Twelve disposable tips grip a pipette's cones, which stand at 9 mm pitch, 4.75 mm across at the end and widening 0.07 mm per mm; this part pushes them off in a 6 mm downward stroke, some before others to keep the peak force low, with up to 65 N in all. Heights count from the cones' ends: the tips' collars, wider than 6.4 mm, end at 7 mm, and the PP-GF30 housing starts at 14 mm and has a recess on each face for this part to slide in, 103.8 mm wide up to 65 mm and narrowing to 32 mm at 84 mm, the two floors at mid-width 14.3 mm apart at the bottom and 16.5 mm at 80 mm. A round collar pushes it from above, with its underside at 92.6 mm and two slots 6 mm wide, outer edges 20.25 mm apart, that open onto a ledge at 93.9 mm. It is steamed with the housing at 121 °C; plan for 20,000 a year.

Two thin panels, one on each face of the housing, carry the push down to a bar under the row. The panels are 1.3 mm thick and run 0.25 mm clear of the recess floors.

The bar's floor is 1.5 mm thick, with a slot for each cone. The slots are 6 mm across the row, so a 6.4 mm collar can't enter, yet the cone, about 5.5 mm there, passes with 0.25 mm a side. They are 6.6 mm long to allow for pitch errors along the row.

The underside is bowed to a radius of 1,250 mm. It is 8 mm up in the middle and 49.5² / 2,500 = 1 mm higher at the end tips, so the middle tips let go first.

Pads at the foot of the panels guide the shell sideways with 0.35 mm of play a side. At the top, two barbed tongues 5.6 mm wide snap onto the collar's ledge.

It is injection moulded over a core between the panels, in the housing's own PP-GF30, so that both grow alike in steam and the gaps stay open.

The model, in build123d:

```python
"""Ejector shell."""

from functools import cache
from build123d import *

CUT, KEEP = Mode.SUBTRACT, Mode.INTERSECT
DRAFT, SNAP_PLAY = 0.6, 0.15  # a barb passes its catch by the play
CORNER_R = 0.75
CHANNELS, PITCH = 12, 9
CHANNEL_X = [PITCH * (i - (CHANNELS - 1) / 2) for i in range(CHANNELS)]
HOUSING_Z = 14
PANEL_X = 51.2
PANEL_WALL = 1.3
BOW_Z, BOW_R = 8, 1250  # 1 to 2 above the collars of tips 200; the bowed bar strips the middle ones first
COLLAR_Z = 92.6
COLLAR_FLOOR = 93.9
TONGUE_X, TONGUE_TOP = 2.8, 95.2


def turned(*points):
    """A solid of revolution through (radius, height) points."""
    with BuildPart() as solid:
        with BuildSketch(Plane.XZ):
            Polygon(*points, align=None)
        revolve()
    return solid.part


def block(x, y, z):
    """A box between two limits on each axis; a single number stands for minus and plus."""
    spans = [sorted(v) if isinstance(v, tuple) else (-v, v) for v in (x, y, z)]
    return Solid.make_box(*(b - a for a, b in spans), Plane(tuple(a for a, _ in spans)))


def drafted(sketch, depth, plane=Plane.XY, angle=DRAFT, both=False):
    """A sketch raised from a plane, its walls leaning in by the draft."""
    with BuildPart() as solid:
        for face in sketch.faces():
            with BuildPart() as island:
                extrude(face, depth, dir=(0, 0, 1))
                draft([f for f in island.faces() if abs(f.normal_at().Z) < 0.5], Plane.XY, angle)
        if both:
            mirror(about=Plane.XY)
    return solid.part.moved(plane.location)


def oval(reach, half, full=1):
    """Control points of half an oval: an ellipse at fullness 0, squarer at 1."""
    side = [(0, half), ((0.55 + full / 4) * reach, half), ((1.325 - full / 8) * reach, (0.7 + full / 5) * half)]
    return [(x, -y) for x, y in side] + side[::-1]


def half_thickness(x, z):
    """The manifold's faces are crowned, and taper toward the cones."""
    return 8.5 + 0.016 * z - 1.4 * (x / PANEL_X) ** 2


@cache
def crown(inset):
    with BuildPart() as slab:
        for z in (0, 100):
            with BuildSketch(Plane.XY.offset(z)):
                with BuildLine():
                    arcs = [ThreePointArc([(s * x, s * (half_thickness(x, z) - inset)) for x in (64, 0, -64)]) for s in (1, -1)]
                    Line(arcs[0] @ 1, arcs[1] @ 0)
                    Line(arcs[1] @ 1, arcs[0] @ 0)
                make_face()
        loft(ruled=True)
    return slab.part


def symmetric(points, radii):
    """A face from the right half of its outline, with a radius at each inner point."""
    with BuildSketch() as face:
        with BuildLine():
            FilletPolyline(*points, radius=radii)
            mirror(about=Plane.YZ)
            for x, y in (points[0], points[-1]):
                Line((-x, y), (x, y))
        make_face()
    return face.sketch


def panel_outline(gap=0):
    points = [(54, 13), (PANEL_X, 14.3), (PANEL_X, 71.6 + gap), (15.6, 77.1 + gap), (14.4, 97)]
    return symmetric([(x + gap, z) for x, z in points], [3 - gap, 8 + gap, 8 - gap])


def neck_flare():
    return turned((0, 0), (70, 0), (70, 80), (18, 87.3), (15, 88.3), (12.8, 89.4), (11.4, 90.6), (10.7, 91.7), (10.5, COLLAR_Z), (0, COLLAR_Z))


def bar_outline(inset, z, bowed):
    """A line round the shell's bottom bar."""
    x_end = 54.5
    side = [Vector(x, half_thickness(x, z) - inset, z + bowed * x * x / (2 * BOW_R)) for x in (x_end, 0, -x_end)]
    with BuildLine() as line:
        for s in (1, -1):
            Bezier([(s * (x_end + x), s * y, side[0].Z) for x, y in oval(4 - inset, side[0].Y)])
            ThreePointArc([(s * p.X, s * p.Y, p.Z) for p in side])
    return line.wire()


def above_bow(z):
    return Solid.make_cylinder(BOW_R, 40, Plane((0, -20, z + BOW_R), x_dir=(0, 0, 1), z_dir=(0, 1, 0)))


def shell_room():
    with BuildSketch() as plan:
        Polygon((56.6, -3), (56.6, 3), (50, 10), (-50, 10), (-56.6, 3), (-56.6, -3), (-50, -10), (50, -10), align=None)
    with BuildPart() as room:
        add(drafted(plan.sketch, 95, Plane.XY.offset(5), -DRAFT))
        add(crown(PANEL_WALL), mode=KEEP)
        add(above_bow(BOW_Z + 1.5), mode=KEEP)
        fillet(room.edges().filter_by_position(Axis.Z, BOW_Z, HOUSING_Z), CORNER_R)
        with BuildSketch(Plane.XY.offset(BOW_Z - 0.5)):  # narrower than a tip's collar, with room along the row
            with Locations([(x, 0) for x in CHANNEL_X]):
                SlotOverall(6.6, 6)
        extrude(amount=HOUSING_Z - BOW_Z)
    return room.part


with BuildPart() as panels:
    add(neck_flare())
    split(bisect_by=Plane.XY.offset(COLLAR_Z - SNAP_PLAY), keep=Keep.BOTTOM)
    add(block(TONGUE_X, 12, (85, TONGUE_TOP)))
    add(crown(0), mode=KEEP)
    with BuildSketch(Plane.XZ):
        add(panel_outline())
        with Locations((0, HOUSING_Z + 4)):  # guide pads
            Rectangle(2 * PANEL_X + 0.7, 8)
    extrude(amount=12, both=True, mode=KEEP)
with BuildPart() as shell:
    add(Solid.make_loft([bar_outline(1.1, BOW_Z - 0.5, 0), bar_outline(0, BOW_Z + 1.8, 1), bar_outline(-0.5, BOW_Z + 2.5, 1),
                         bar_outline(-0.5, BOW_Z + 3.1, 1), bar_outline(0.15, HOUSING_Z, 0)], ruled=True))
    add(above_bow(BOW_Z), mode=KEEP)
    add(panels.part)
    add(shell_room(), mode=CUT)
    with BuildSketch(Plane.YZ):  # barbs that catch in the collar
        Polygon((9.5, COLLAR_FLOOR), (10.6, COLLAR_FLOOR), (10.6, COLLAR_FLOOR + 0.4), (9.9, TONGUE_TOP - 0.1),
                (9.5, TONGUE_TOP - 0.1), align=None)
        mirror(about=Plane.YZ)
    extrude(amount=TONGUE_X - 0.3, both=True)

result = shell.part
```
